A corner brush on a robot vacuum must be driven at 160 rpm with 0.04 N m, and 0.2 N m when it jams, by a part that also lets the owner push a new brush on from below. With heights from the floor, the part runs in an acetal bush of 8.16 mm bore between 12.2 and 20 mm, meshes with a 10-tooth pinion of module 0.5, shifted by +0.35, that stands 14.5 mm away from 19.5 to 24.2 mm, and must stay under a larger gear at 24.2 mm. The brush has a soft square socket from 7 to 11.6 mm, 5.1 mm wide throughout, whose two tongues stand 4.2 mm apart between 5.5 and 6.9 mm, a fixed 3.6 mm stud above, 5 mm off the axis, ends at 22.15 mm to take the push, and 200,000 are wanted a year.

Gear, journal and brush post share one axis and one torque, so they are one PA6 moulding, which runs well in the acetal bush and withstands jams.

The centre distance calls for 48 teeth, shifted by -0.35 to suit the pinion. They are 3.8 mm wide and end 0.4 mm under the larger gear. A jam puts 200/12 = 17 N on a tooth, about 25 MPa at a form factor of 0.35.

The post is 5 mm square. At 0.2 N m its shear stress is 200/(0.208 x 5³) = 8 MPa, if the small core inside is neglected. Two grooves, 0.6 mm deep and 1.6 mm high, catch the brush's tongues, and two mould slides form them. A 0.8 mm chamfer leads the socket on.

The top is dished to a 2 mm web, which leaves 0.15 mm to the stud. The journal is cored from above to keep its wall even and limit sink.

The part in CadQuery (millimetres):

```python
"""Brush gear. Gear, journal and square post in one."""

from math import acos, cos, degrees, pi, radians, sin, tan
import cadquery as cq

DRAFT = 1
WALL = 2
PLAY = 0.3  # between mouldings that pass each other
SHIFT, BACKLASH = 0.35, 0.12
PINION_TEETH = 10
PINION_M = 0.5
POST_W = 5
BRUSH_TOP = 11.6
SIDE_STAGES = [(0.5, 48, 10), (PINION_M, 64, PINION_TEETH)]  # 30.7 to 1
SIDE_BUSH = (12.2, 20)
SIDE_SHAFT = 8
BARB = 0.6


def polar(r, angle):
    return r * cos(radians(angle)), r * sin(radians(angle))


def prism(sketch, z0, z1, lean=DRAFT):
    """Extrusion from z0 to z1 that narrows toward z1 by the draft angle."""
    return sketch(cq.Workplane("XY", origin=(0, 0, z0))).extrude(z1 - z0, taper=lean)


def disc(d):
    return lambda plane: plane.circle(d / 2)


def teeth(plane, module, count, shift):
    """An involute gear's outline with a tooth on +x."""
    pitch, pressure = module * count / 2, radians(20)
    base, tip, root = pitch * cos(pressure), pitch + module * (1 + shift), pitch - module * (1.25 - shift)
    middle = (root + tip) / 2
    involute = lambda a: tan(a) - a
    half = lambda r: degrees((pi / 2 + 2 * shift * tan(pressure) - BACKLASH) / count + involute(pressure) - involute(acos(min(base / r, 1))))
    wire = plane.moveTo(*polar(root, -half(root)))
    for k in range(count):
        at = 360 * k / count
        if k:
            wire = wire.lineTo(*polar(root, at - half(root)))
        wire = (
            wire.threePointArc(polar(middle, at - half(middle)), polar(tip, at - half(tip)))
            .lineTo(*polar(tip, at + half(tip)))
            .threePointArc(polar(middle, at + half(middle)), polar(root, at + half(root)))
        )
    return wire.close()


def stage_shift(stage):
    return SHIFT if stage[2] < 17 else 0


def wheel_teeth(stage):
    return lambda plane: teeth(plane, stage[0], stage[1], -stage_shift(stage))


SIDE_GEAR_Z = (19.5, 24.2, 27)
CLICK_Z = (5.4, 7)  # the groove in the post
BRUSH_GEAR_TOP, BRUSH_GEAR_WEB = SIDE_GEAR_Z[1] - 0.4, SIDE_BUSH[1] + WALL


def click_grooves():
    inner, outer = POST_W / 2 - BARB, POST_W
    x = (inner + outer) / 2
    return prism(lambda plane: plane.pushPoints([(-x, 0), (x, 0)]).rect(outer - inner, 2 * POST_W), *CLICK_Z, 0)


top, neck = BRUSH_GEAR_TOP, BRUSH_TOP + PLAY
post = prism(lambda plane: plane.rect(POST_W, POST_W), neck, CLICK_Z[0] - 1.4)
post = post.faces("<Z").edges().chamfer(0.8) if not DRAFT else post

# The post is straight, with a chamfered end.
post = (
    prism(lambda plane: plane.rect(POST_W, POST_W), neck, CLICK_Z[0] - 1.4, 0)
    .faces("<Z")
    .edges()
    .chamfer(0.8)
)
gear = (
    prism(wheel_teeth(SIDE_STAGES[0]), SIDE_BUSH[1], top, 0)
    .union(prism(disc(SIDE_SHAFT), SIDE_BUSH[1], neck, 0))
    .union(post)
    .cut(prism(disc(20), top, BRUSH_GEAR_WEB, 3))
    .cut(prism(disc(4), top, neck + 1.5))
    .cut(prism(disc(2), neck + 2, CLICK_Z[1] + 1, 0))
    .cut(click_grooves())
)

result = gear
```
